- The soft gripping end of the middle finger on a prosthetic hand.
- Datum: the finger's middle joint axis; lengths run toward the tip.
- It is bonded on a rigid nylon shell. The shell's core is 12 mm wide and 11.8 mm deep at 26 mm, and ends in a dome at 36 mm. It curves toward the palm.
- Below the tip, the shell's surface can be recessed wherever the soft part needs to continue. The outsides must meet flush, with a narrow groove between them.
- Room: 42 mm from the axis, and 16 mm wide, so that neighbouring fingers pass.
- It presses objects with 18 N in a pinch, and must not peel off when they drag along it.
- Skin grease, sweat, household cleaners; daily wear.
- 300 a year; worn ones are replaced.

Grip needs friction and a little give, and the surface meets grease all day. Nitrile rubber resists that. The tip is compression moulded, because 300 a year justify a simple press mould with a core, and a moulded skin can follow the finger's double curve.

It is a thimble rather than a solid end: about 1.1 mm of rubber round the sides and 2.2 mm at the very end. The rigid core behind it keeps the pinch firm. The outside is 14.2 mm wide at most and ends 38 mm from the joint.

A cap that stopped at a straight seam would offer its edge to anything dragged along the pad. So on the gripping side the rubber runs on as a tapering tongue, from 26 mm back to 14.6 mm. On the back a strip 5.2 mm wide continues to 2.5 mm from the joint. Both lie in recesses of the shell and add bonding area.

The part in FreeCAD (millimetres):

```python
"""Fingertip long."""

import math
import FreeCAD as App
import Part
from FreeCAD import Vector

DISTAL_ROOT = [(0.5, -6.1, 6.1, -9.4, 5.6, 3, 3.8), (8, -6.7, 6.7, -9.9, 4.4, 2.9, 3.3)]
DISTAL = {"long": [*DISTAL_ROOT, (14, -6.9, 6.9, -10.6, 2.6, 2.7, 3), (20, -6.9, 6.9, -13.2, -0.2, 2.5, 2.6),
                   (26, -7.1, 7.1, -17.6, -3.2, 2.3, 2.3), (30.5, -6.9, 6.9, -20, -6.2, 2.2, 2.2)],
          "medium": [*DISTAL_ROOT, (14, -6.9, 6.9, -10.6, 2.4, 2.7, 3), (19, -6.9, 6.9, -12.8, 0, 2.5, 2.6),
                     (25, -7, 7, -17.2, -3.2, 2.3, 2.3), (29, -6.8, 6.8, -19.4, -5.8, 2.2, 2.2)],
          "short": [*DISTAL_ROOT, (12, -6.8, 6.8, -9.9, 3.4, 2.6, 3.1), (16, -6.7, 6.7, -10.4, 2.2, 2.4, 2.6),
                    (21, -6.8, 6.8, -12.6, 0.8, 2.3, 2.3), (25, -6.7, 6.7, -13.6, -0.2, 2.2, 2.2)]}
TIP_SEAM, TONGUE_END = {"long": 26.3, "medium": 25, "short": 21}, {"long": 14.6, "medium": 13.8, "short": 12.4}
TIP_LEAN = {"long": -2.4, "medium": -2.4, "short": -1}
TIP_WALL = 1.1
STRIP_W = 5.2
STRIP_END = 2.5


def loop(points):
    """A closed smooth curve."""
    curve = Part.BSplineCurve()
    curve.interpolate(Points=points, PeriodicFlag=True, Parameters=[float(i) for i in range(len(points) + 1)])
    return Part.Wire([curve.toShape()])


def oval(z, x0, x1, y0, y1, front, back):
    """The section of one row."""
    x, y = (x0 + x1) / 2, (y0 + y1) / 2
    points = []
    for k in range(24):
        c, s = -math.sin(k * math.pi / 12), math.cos(k * math.pi / 12)
        n = back if s > 0 else front
        r = (abs(c) ** n + abs(s) ** n) ** (-1 / n)
        points.append(Vector(x + (x1 - x) * r * c, y + (y1 - y) * r * s, z))
    return loop(points)


def spread(rows, steps, count):
    """Rows at even steps, on curves that pass through the given ones without overshoot."""
    rates = [[(v - u) / h for u, v in zip(a, b)] for a, b, h in zip(rows, rows[1:], steps)]
    slopes = [rates[0], *([2 * p * q / (p + q) if p * q > 0 else 0 for p, q in zip(a, b)] for a, b in zip(rates, rates[1:])), rates[-1]]
    out = []
    for i in range(count):
        s, k = i * sum(steps) / (count - 1), 0
        while k < len(steps) - 1 and s > steps[k]:
            s, k = s - steps[k], k + 1
        t, h = s / steps[k], steps[k]
        out.append([(1 + 2 * t) * (1 - t) ** 2 * a + t * (1 - t) ** 2 * h * p + t * t * (3 - 2 * t) * b + t * t * (t - 1) * h * q
                    for a, b, p, q in zip(rows[k], rows[k + 1], slopes[k], slopes[k + 1])])
    return out


def inset(rows, wall):
    """The rows of the face that lies one wall further in."""
    out = []
    for k, row in enumerate(rows):
        a, b = rows[max(k - 1, 0)], rows[min(k + 1, len(rows) - 1)]
        out.append((row[0], *(row[i] + wall * math.hypot(1, (b[i] - a[i]) / (b[0] - a[0])) * (1 if i % 2 else -1) for i in range(1, 5)), *row[5:]))
    return out


def dome(row, depth, lean=0.0):
    """Rows that close an end over depth; its top lies lean further in y."""
    z, x0, x1, y0, y1, *fullness = row
    out = []
    for angle in (12, 24, 36, 48, 60, 72, 84):
        c, s = math.cos(math.radians(angle)), math.sin(math.radians(angle))
        y, half = (y0 + y1) / 2 + lean * s, (y1 - y0) / 2 * c
        out.append((z + depth * s, x0 * c, x1 * c, y - half, y + half, *(2 + (n - 2) * c for n in fullness)))
    return out


def body(rows, count):
    steps = [math.hypot(b[0] - a[0], max(abs(v - u) for u, v in zip(a[1:5], b[1:5]))) for a, b in zip(rows, rows[1:])]
    return Part.makeLoft([oval(*row) for row in spread(rows, steps, count)], True, False, False, 8)


def distal_body(size, wall=0.0):
    rows = inset(DISTAL[size], wall)
    return body([(rows[0][0] - wall, *rows[0][1:]), *rows[1:], *dome(rows[-1], 7.6 - 2 * wall, TIP_LEAN[size])], 26)


def curved(points, *corners):
    """A face between a smooth line and straight edges."""
    line = Part.BSplineCurve()
    line.interpolate(points)
    return Part.Face(Part.Wire([line.toShape(), *Part.makePolygon([points[-1], *corners, points[0]]).Edges]))


def across(points, width):
    """A side view (y, z), as wide on both sides of x = 0."""
    corners = [Vector(-width / 2, y, z) for y, z in points]
    return Part.Face(Part.makePolygon([*corners, corners[0]])).extrude(Vector(width, 0, 0))


def block(x0, x1, y0, y1, z0, z1):
    return Part.makeBox(x1 - x0, y1 - y0, z1 - z0, Vector(x0, y0, z0))


def tip_zone(size, gap):
    """Where a finger is rubber: the cap, a tongue down the front and a strip down the back."""
    top, end = TIP_SEAM[size] - gap, TONGUE_END[size] - gap
    half = [(5.2 + gap, top - 1.4), (3.4 + gap, (top + end) / 2 - 0.6), (1.8 + gap, end + 1.3)]
    line = [*half, (0, end), *[(-x, z) for x, z in half[::-1]]]
    tongue = curved([Vector(x, 0, z) for x, z in line], Vector(-7.4, 0, top + 0.4), Vector(7.4, 0, top + 0.4))
    front = across([(-3, 0), (DISTAL[size][-2][3] + 7, top + 1), (-30, top + 1), (-30, 0)], 20)
    cap = block(-10, 10, -30, 10, top, 45)
    strip = block(-STRIP_W / 2 - gap, STRIP_W / 2 + gap, -5.5, 9, STRIP_END - gap, top + 1)
    zone = cap.fuse(tongue.extrude(Vector(0, -28, 0)).common(front)).fuse(strip).removeSplitter()
    return zone.cut(distal_body(size, TIP_WALL))


size = "long"

skin, rubber = distal_body(size), tip_zone(size, 0)

result = skin.common(rubber)
Part.show(result)
```
